- Clear strip that shields a paper label for six ports on a patch panel's front and keeps it in place.
- It lies on a 0.2 mm card in a field 99 x 6 mm and 0.5 mm deep.
- At the middle of each short end a pocket runs on under a fixed lip: 1.3 mm deep, 3.6 mm wide, its roof level with the top of the field.
- It goes in from the front by hand, and comes out with a fingernail at the middle of one long edge.
- Dry rooms, -20 to +70 °C; no load but handling.
- 160,000 a year.

The lips are fixed, so the strip itself has to flex to get under them, and spring flat again. Clear PET film does both. At 0.25 mm it fills the field with the card to 0.45 of 0.5 mm.

The outline stays 0.3 mm inside the field all round: 98.4 x 5.4 mm. A tongue at each end, 1.3 mm long and 3.0 mm wide, reaches 1.0 mm under its lip. Pushed fully to one end, the strip still has 0.7 mm under the other lip.

To fit it, one tongue goes fully home and the strip is bowed until the other passes its lip. That shortens it by 0.7 mm, a bow of about sqrt(3 x 101 x 0.7 / 8) = 5 mm, which the thin film takes easily.

It is cut in one stroke on a steel-rule die, with rounded outer corners.

The part in OpenSCAD (millimetres):

```openscad
// Label cover.

$fn = 96;

EDGE_R = 0.5;
FIELD = [99, 6];
TUCK_L = 1.3;
TUCK_HOLE = [4.3, 3.6];
COVER_T = 0.25;
LABEL_PLAY = 0.3;

// A flat strip with rounded corners, its underside on z = 0.
module rounded_strip(length, width, thickness) {
    linear_extrude(height = thickness)
        offset(r = EDGE_R)
            offset(delta = -EDGE_R)
                square([length, width], center = true);
}

// A label strip with a tongue at each end.
module label(thickness) {
    root = FIELD[0] / 2 - LABEL_PLAY;
    side = FIELD[1] / 2 - LABEL_PLAY;
    tip = root + TUCK_L;
    neck = TUCK_HOLE[1] / 2 - LABEL_PLAY;

    union() {
        rounded_strip(2 * root, 2 * side, thickness);
        rounded_strip(2 * tip, 2 * neck, thickness);
    }
}

thickness = COVER_T;

label(thickness);
```
